- Job: the moving arcing contact of a 31.5 kA SF6 breaker pole. It grips a fixed 14 mm pin and carries the fault current for milliseconds, until an arc is drawn.
- Datum: the top face of a partition, onto which it is screwed. An M16 x 1 tube end stands 9 mm out of that face.
- A valve disc, 25.5 mm bore and 0.5 mm thick, lies on the same face round the contact's foot. It must lift 1.5 mm and stop.
- Six arc-proof tips are welded on at 45 mm. Each has a locating lap of 17.9 mm diameter, 1.2 mm long, under a 21 mm body.
- Three garter springs, 3 mm in coil diameter and made to work on 19 mm, press the tips onto the pin and follow their wear.
- A PTFE nozzle screws on with M27 x 1.5, 9 mm long, from 7 mm up. Above its thread its bore is 25.5 mm.
- Hot SF6; 10,000 operations; 3,000 pieces a year.

The contact must be springy and conduct well, so I turn it from chromium copper and slit it into six petals. The 1 mm slits start at 17 mm, just above the nozzle's thread, and run out at the top, so a saw can cut them.

The bore of 15.8 mm leaves 0.9 mm round the pin, so only the tips touch. The petals are 1.6 mm thick and grow to 2.1 mm at the root, where they bend most. Together they have 78 mm² of copper: 31,500 / 78 = 404 A/mm², which warms them by about 1 K per millisecond.

Three grooves with a 19 mm floor hold the garter springs, and a recess of 18 mm by 1.5 mm takes the tips' laps.

The foot is 25 mm across and 2 mm high, which gives the 0.5 mm disc its 1.5 mm of lift. The hexagon above it, 30 mm across flats, stops the disc, takes a socket spanner and seats the nozzle.

The part in CadQuery (millimetres):

```python
"""Tulip."""

import math

import cadquery as cq


def groove(d, floor, z, width):
    return [(d, z), (floor, z), (floor, z + width), (d, z + width)]


RELIEF = 3


def spigot(thread, length):
    """Threaded end with lead-in and relief, under a shoulder at z = 0."""
    return [(thread - 2, -length), (thread, 1 - length), (thread, -RELIEF), (thread - 2.2, -RELIEF), (thread - 2.2, 0)]


def stub(thread, z, length):
    """The same, standing on a shoulder at z."""
    return [(d, z - down) for d, down in spigot(thread, length)[::-1]]


HUB_D = 25
DISC_T = 0.5
DISC_LIFT = 1.5
TUBE_THREAD = 16
TUBE_PITCH = 1
TULIP_D, TULIP_L, TULIP_TAP, TULIP_AF, TULIP_CORNERS, CAP_Z, CAP_THREAD, CAP_GRIP = 21, 45, 11, 30, 34, 7, 27, 9
PETALS, PETAL_D, PETAL_BORE, SLIT_W, SLIT_Z, LAP_D, LAP_L = 6, 19, 15.8, 1, 17, 18, 1.5
PETAL_ROOT, TAPER_Z = 20, 28  # the petals thicken toward their roots
GARTERS = 3
GARTER_D = 3
GARTER_PITCH = 3.6
GARTER_Z = 32.5
GARTER_SEATS = [GARTER_Z + n * GARTER_PITCH for n in range(GARTERS)]
TULIP_OUT = [(HUB_D, 0), (HUB_D, DISC_T + DISC_LIFT), (TULIP_CORNERS, DISC_T + DISC_LIFT), (TULIP_CORNERS, CAP_Z), *stub(CAP_THREAD, CAP_Z, CAP_GRIP),
             (PETAL_ROOT, CAP_Z + CAP_GRIP), (PETAL_D, TAPER_Z), (PETAL_D, GARTER_Z - 1.5), (TULIP_D, GARTER_Z - 1.5),
             *[row for z in GARTER_SEATS for row in groove(TULIP_D, PETAL_D, z, GARTER_D)], (TULIP_D, TULIP_L)]
TULIP_IN = [(TUBE_THREAD, 0), (TUBE_THREAD, TULIP_TAP), (TUBE_THREAD - TUBE_PITCH, TULIP_TAP), (TUBE_THREAD - TUBE_PITCH, SLIT_Z - 3),
            (PETAL_BORE, SLIT_Z - 2), (PETAL_BORE, TULIP_L - LAP_L), (LAP_D, TULIP_L - LAP_L), (LAP_D, TULIP_L)]


def section(outside, inside):
    """Half section of a turned piece."""
    points = [(d / 2, z) for d, z in [*outside, *inside[::-1]]]
    return cq.Workplane("XZ").polyline(points).close()


# for a socket spanner
hexagon = cq.Workplane("XY").polygon(6, TULIP_AF / math.cos(math.pi / 6)).extrude(TULIP_L)

slits = (
    cq.Workplane("XY", origin=(0, 0, SLIT_Z))
    .polarArray(0, 0, 360, PETALS)
    .box(TULIP_D, SLIT_W, TULIP_L, centered=(False, True, False))
)

tulip = (
    section(TULIP_OUT, TULIP_IN)
    .revolve(360, (0, 0, 0), (0, 1, 0))
    .intersect(hexagon)
    .cut(slits)
)

result = tulip
```
